Suction cups sit on stems that pass right through a thin-walled bar. The bar is 50 mm across, outside to outside, with 3 mm walls, and both walls have slots 29 mm wide, or plain 29 mm holes for the lowest cup. The stem is 20 mm in diameter. A 60 mm washer lies against the bar on each side, and a nut pulls the stack together with up to 40 kN. That would crush the bar, so something must take the force between the washers.

Hirers slacken the nut and slide the cup along its slot to suit the glass. Your part must move with the stem and must not rust fast to it. The washers must still grip the bar when the nut is tight. The yearly need is 2,400.

A plain sleeve round the stem takes the nut's force from washer to washer. It passes through both slots: at 28 mm outside it has 0.5 mm to each side, so it slides along with the cup. The 20.6 mm bore slips over the stem.

Its length matters most. At 49.4 mm it is 0.6 mm shorter than the bar is wide. The washers therefore press the bar's walls in slightly and grip them before the sleeve stops the nut.

The ring's area is 206 mm² at its chamfered ends, so 40 kN gives 194 MPa there, still below the yield of S235. It is turned from tube, which leaves little to bore out, with both ends faced to length and 0.5 mm chamfers to help it through the slots. Zinc plating keeps it from rusting to the stem.

CAD program (CadQuery, mm):

```python
"""Stem sleeve."""

import cadquery as cq

BAR = (50, 80, 3)
STEM_D = 20
SLEEVE_WAY = 29


def ring(outside, bore, length, edge=0.5):
    """A bush or spacer on z = 0, with broken edges."""
    return (
        cq.Workplane("XY")
        .circle(outside / 2)
        .circle(bore / 2)
        .extrude(length)
        .faces("<Z or >Z")
        .edges()
        .chamfer(edge)
    )


result = ring(SLEEVE_WAY - 1, STEM_D + 0.6, BAR[0] - 0.6)
```
